Two of these stand at the front of a mast plate, one each side of a 4.2 kg thermal camera, and help carry a platform with a lidar, 4.5 kg in all. Take the middle of the upright's foot as datum. The platform's underside is 125 mm up and is held by an M4 screw from above. The camera pivots on M6 screws 143.6 mm behind and 58.2 mm up. Its front M6 screws are 145 mm from that pivot, and must clamp anywhere from 9 degrees nose down, where the camera's front meets the mast plate, to 1 degree nose up. There is no tilt motor; someone sets it by hand. The mast plate is steel and stays in damp air. Sixty a year.

The front screw swings round the rear pivot, so the setting range becomes an arc-shaped slot of 145 mm radius. Its centreline runs from 23 mm above the foot, at 14 degrees down, to 61 mm, at 1 degree up. That is 5 degrees more than the camera can use at the lower end. The slot is 6.6 mm wide for an M6 screw. A straight one would bind, since the arc bows 1.2 mm from its chord and the screw has only 0.3 mm a side.

The rest is a piece of flat bar, 40 x 8 and 125 mm long. At 40 mm wide, over 13 mm of steel is left on each side of the slot, which gives the screw head a firm seat and keeps the upright stiff fore and aft. The 8 mm edge is thick enough for the M4 thread in the top end, drilled 12 mm deep.

S235 bar is sawn to length, the slot is milled and the end tapped. The foot is then welded to the mast plate, which saves screws that could work loose. Bare S235 would rust in the damp air, so upright and plate are painted black after welding, with the M4 thread plugged.

The part in CadQuery (millimetres):

```python
"""Front upright."""

import math
from math import cos, radians, sin
import cadquery as cq

MAST_Z = 766
MAST_T = 12
MAST_TOP = MAST_Z + MAST_T
UPRIGHT_T = 8
UPRIGHT_W = 40
PLATFORM_Z = 903
TILT_SLOT = (-6, 9)  # degrees about the rear screws
HEAD_AT = (-434, 817)
HEAD_TILT = 8
HEAD_BOSSES = (50, 195)
HEAD_BOSS_DOWN = 8
UPRIGHTS = [(HEAD_AT[0] + y * cos(radians(HEAD_TILT)) + HEAD_BOSS_DOWN * sin(radians(HEAD_TILT)), HEAD_AT[1] + y * sin(radians(HEAD_TILT)) - HEAD_BOSS_DOWN * cos(radians(HEAD_TILT))) for y in HEAD_BOSSES]
UPRIGHT_TAP = 12
CLEARANCE = {3: 3.4, 4: 4.5, 5: 5.5, 6: 6.6, 8: 9, 10: 11, 12: 13.5}


def polar(r, angle):
    return r * cos(radians(angle)), r * sin(radians(angle))


def drilled(d, z, depth):
    """A blind hole down from z, with the drill's point."""
    return (
        cq.Workplane("XZ", origin=(0, 0, z))
        .polyline([(0, 0), (0, -depth - 0.3 * d), (d / 2, -depth), (d / 2, 0)])
        .close()
        .revolve(360, (0, 0), (0, 1))
    )


def upright():
    height = PLATFORM_Z - MAST_TOP
    return (
        cq.Workplane("XY")
        .box(UPRIGHT_T, UPRIGHT_W, height, centered=(True, True, False))
        .cut(drilled(4, height, UPRIGHT_TAP))
    )


def tilt_slot():
    (front_y, _), (rear_y, rear_z) = UPRIGHTS
    r = math.dist(*UPRIGHTS)
    outer, inner = r + CLEARANCE[6] / 2, r - CLEARANCE[6] / 2
    start, middle, end = (180 + HEAD_TILT - a for a in (TILT_SLOT[0], 0, TILT_SLOT[1]))
    return (
        cq.Workplane("YZ", origin=(0, rear_y - front_y, rear_z - MAST_TOP))
        .moveTo(*polar(outer, start))
        .threePointArc(polar(outer, middle), polar(outer, end))
        .tangentArcPoint(polar(inner, end), relative=False)
        .threePointArc(polar(inner, middle), polar(inner, start))
        .tangentArcPoint(polar(outer, start), relative=False)
        .close()
        .extrude(UPRIGHT_T, both=True)
    )


result = upright().cut(tilt_slot())
```
